One gear, used in two places of a pool robot, meshes with an internal ring of 48 teeth, module 2, 20° pressure angle, profile shift 0.4, at 36 mm between axes. In one place it is driven by a steel shaft with a 7 mm square, 9.4 mm over its corners and 13.8 mm long, tapped M3 at the end; in the other it drives a moulded square that starts at 7.2 mm and narrows by 0.5° a side, with a hole for a 2.9 mm screw. The ratio is to be 4 to 1 and the ring's teeth are 21 mm long, up to the web of their wheel. It runs at 100 rpm in sandy water without grease, and takes 3.5 N m in a jam. We need 120,000 a year.

A ratio of 4 to 1 on a 48-tooth ring means 12 teeth. So few would be undercut at standard height, so they share the ring's 0.4 profile shift. Acetal runs wet without grease, and moulding gives teeth and bore in one shot.

The face is 16 mm wide, which leaves 5 mm before the web for the screw's head. A jam then puts 3.5 / 0.012 = 292 N on a tooth, or about 30 MPa at its root.

The square bore is 7.26 mm at its mouth and narrows by 0.52° a side, which suits the moulded square and still passes the steel one. Spread over 13.5 mm, a jam presses on the flats with about 20 MPa. On the parallel steel square the draft gathers more of that near the bore's floor, a price of moulding it. The 2.5 mm floor takes either screw.

Eight small core holes from each face thin the hub, placed so that it stays solid at the square's corners.

CAD program (build123d, mm):

```python
"""Pinion. On the motor's output and on the geared brush; core holes leave the hub solid at the square's corners"""

import math
from build123d import *

WALL = 2.5
DRAFT = 0.6
SMALL_CLEAR = 1.6
MODULE = 2
PINION_TEETH = 12
SHIFT = 0.4
BACKLASH = 0.4
PINION_W = 16
SQUARE = 7
SQUARE_D = 9.4


def polar(centre, r, angle):
    return (centre[0] + r * math.cos(math.radians(angle)), centre[1] + r * math.sin(math.radians(angle)))


def area(points):
    """Positive if the polygon runs anticlockwise."""
    return sum(a[0] * b[1] - a[1] * b[0] for a, b in zip(points, [*points[1:], points[0]])) / 2


def outline(points, plane=Plane.XY, r=0):
    """A polygon with corners of radius r, or of a point's third number."""
    points = points if area(points) > 0 else points[::-1]
    spots, corners, edges = [Vector(p[0], p[1]) for p in points], [], []
    for k, p in enumerate(spots):
        radius = points[k][2] if len(points[k]) > 2 else r
        u, v = (spots[k - 1] - p).normalized(), (spots[(k + 1) % len(spots)] - p).normalized()
        half = math.radians(u.get_angle(v)) / 2
        back = radius / math.tan(half)
        corners.append(
            (p + u * back, p + (u + v).normalized() * radius * (1 / math.sin(half) - 1), p + v * back) if radius else (p, p, p)
        )
    for (a, m, b), (c, _, _) in zip(corners, corners[1:] + corners[:1]):
        if (a - b).length > 1e-6:
            edges.append(Edge.make_three_point_arc(a, m, b))
        if (b - c).length > 1e-6:
            edges.append(Edge.make_line(b, c))
    return plane * Face(Wire(edges))


def disc(r, at=(0, 0), plane=Plane.XY):
    return plane * Face(Wire.make_circle(r, Plane((*at, 0))))


def rectangle(x0, x1, y0, y1):
    return [(x0, y0), (x1, y0), (x1, y1), (x0, y1)]


def prism(sketch, z0, z1, draft=0, r=0, plane=Plane.XY):
    """A flat sketch or polygon drawn from z0, where it has its size, to z1, narrowing by the draft."""
    face = Pos(0, 0, z0) * (sketch if isinstance(sketch, Face) else outline(sketch, r=r))
    face = face if face.normal_at().Z * (z1 - z0) > 0 else -face
    way = Vector(0, 0, z1 - z0)
    return plane * (Solid.extrude_taper(face, way, draft) if draft else Solid.extrude(face, way))


def turned(profile, at=(0, 0), plane=Plane.XY, r=0):
    return plane * (Pos(*at) * Solid.revolve(outline(profile, Plane.XZ, r), 360, Axis.Z))


def post(r, z0, z1, at=(0, 0), draft=DRAFT, plane=Plane.XY):
    """A round boss or hole of radius r at z0, narrowing toward z1."""
    return turned([(0, z0), (r, z0), (r - abs(z1 - z0) * math.tan(math.radians(draft)), z1), (0, z1)], at, plane)


def around(solid, count, start=0, at=(0, 0)):
    return [solid.rotate(Axis((*at, 0), (0, 0, 1)), start + k * 360 / count) for k in range(count)]


def cut(*solids):
    add(list(solids), mode=Mode.SUBTRACT)


def flank(module, teeth, shift, thin, r):
    """Half the angle of an involute tooth at radius r."""
    base = module * teeth / 2 * math.cos(math.radians(20))
    involute = lambda a: math.tan(a) - a
    thick = module * (math.pi / 2 + 2 * shift * math.tan(math.radians(20))) - thin
    return math.degrees(thick / (module * teeth) + involute(math.radians(20)) - involute(math.acos(min(base / r, 1))))


def gear(module, teeth, shift, thin, which=None):
    """A spur gear's outline with a tooth on +X; which: the teeth of a sector."""
    root, tip = module * (teeth / 2 + shift - 1.25), module * (teeth / 2 + shift + 1)
    radii = [root + (tip - root) * f for f in (0, 0.25, 0.5, 0.75, 1)]
    angles = [360 * k / teeth for k in which or range(teeth)]
    half = [flank(module, teeth, shift, thin, r) for r in radii]
    at = lambda r, a: polar((0, 0), r, a)
    edges = []
    for a, b in zip(angles, [*angles[1:], angles[0] + 360]):
        edges += [
            Edge.make_spline([at(r, a - h) for r, h in zip(radii, half)]),
            Edge.make_line(at(tip, a - half[-1]), at(tip, a + half[-1])),
            Edge.make_spline([at(r, a + h) for r, h in zip(radii, half)][::-1]),
            Edge.make_three_point_arc(at(root, a + half[0]), at(root, (a + b) / 2), at(root, b - half[0])),
        ]
    return Face(Wire(edges))


def square(play=0):
    """The section of a shaft's square end."""
    half = (SQUARE + play) / 2
    return (outline(rectangle(-half, half, -half, half)) & disc((SQUARE_D + play) / 2)).face()


with BuildPart() as pinion:
    extrude(gear(MODULE, PINION_TEETH, SHIFT, BACKLASH), PINION_W, dir=(0, 0, 1))
    for face, floor in ((0, PINION_W / 2 - 1), (PINION_W, PINION_W / 2 + 1)):
        cut(*around(post(1.3, face, floor, (7.2, 0)), 8, 22.5))
    cut(prism(square(0.26), 0, PINION_W - WALL, 0.52), post(SMALL_CLEAR + 0.1, 0, PINION_W, draft=0))

result = pinion.part
```
